- Protects and stiffens the flat underside of a drone's aileron.
- Datum: x = 0 at the aileron's middle, y aft from the wing's leading edge, in mm.
- The foam core is 426 long. Its underside starts at y = 174.2 and ends at y = 216.
- The upper skin comes down to the trailing edge at y = 225.
- A control horn, 1.5 thick, enters the core from below at x = 0, between y = 179 and 195. Its flange, 26 x 30, is bonded to the outside.
- The pushrod pulls fore and aft with up to 36 N, 14 below the surface.
- It is exposed to grass and rain.
- Two per aircraft, 240 a year.

The horn's flange pries at this surface: 36 N at 14 mm is about 0.5 N·m. Bare foam would tear there, while a continuous film spreads the pull over the core. Polycarbonate of 0.2 mm is tough and adds little weight behind the hinge.

Because the underside is flat, the skin is a laser-cut rectangle, 426 × 50.8 mm, and needs no forming. It starts at the core's front edge and runs 9 mm past its rear, to the end of the upper skin. The two skins stand 2.2 mm apart at the core's rear and 0.1 mm at the edge, so a bead of epoxy between them joins them and closes the trailing edge.

The only opening is a slot for the horn, 1.7 mm wide and 17.7 mm long with round ends. That leaves 0.1 mm on each side of the horn, and the flange covers the slot. The slot is in the middle, so the same piece fits left and right.

CAD program (build123d, mm):

```python
"""Aileron lower skin."""

import math
from build123d import *

PLAY = 0.2
CHORD = 225
UPPER = [(CHORD, 0.5, 0), (116.5, 26.3, 400), (45, 26.3, 180), (10.5, 19, 38), (0, 9.6, 4), (0, 7.3, 0)]
BACK_SLOPE = (UPPER[1][1] - UPPER[0][1]) / (CHORD - UPPER[1][0])
SKIN = 0.2
AILERON_LONG = 426
HINGE_Y = 169
HINGE_GAP = 1.2
AILERON_BEVEL = 16
HINGE_Z = UPPER[0][1] + BACK_SLOPE * (CHORD - HINGE_Y)
HORN_THICK = 1.5
HORN_HIGH = 14
HORN_FOOT = [(10, -HORN_HIGH - 5), (26, -HORN_HIGH - 3)]


def tan(degrees):
    return math.tan(math.radians(degrees))


def horn_slot():
    """In the aileron's underside."""
    with BuildSketch(Plane((0, HINGE_Y + (HORN_FOOT[0][0] + HORN_FOOT[1][0]) / 2, 0))) as slot:
        SlotCenterToCenter(HORN_FOOT[1][0] - HORN_FOOT[0][0], HORN_THICK + PLAY, rotation=90)
    return slot.sketch


with BuildPart() as sheet:
    with Locations((0, CHORD)):
        Box(AILERON_LONG, CHORD - HINGE_Y - HINGE_GAP - HINGE_Z * tan(AILERON_BEVEL), SKIN, align=(Align.CENTER, Align.MAX, Align.MIN))
    extrude(horn_slot(), 1, mode=Mode.SUBTRACT)

result = sheet.part
```
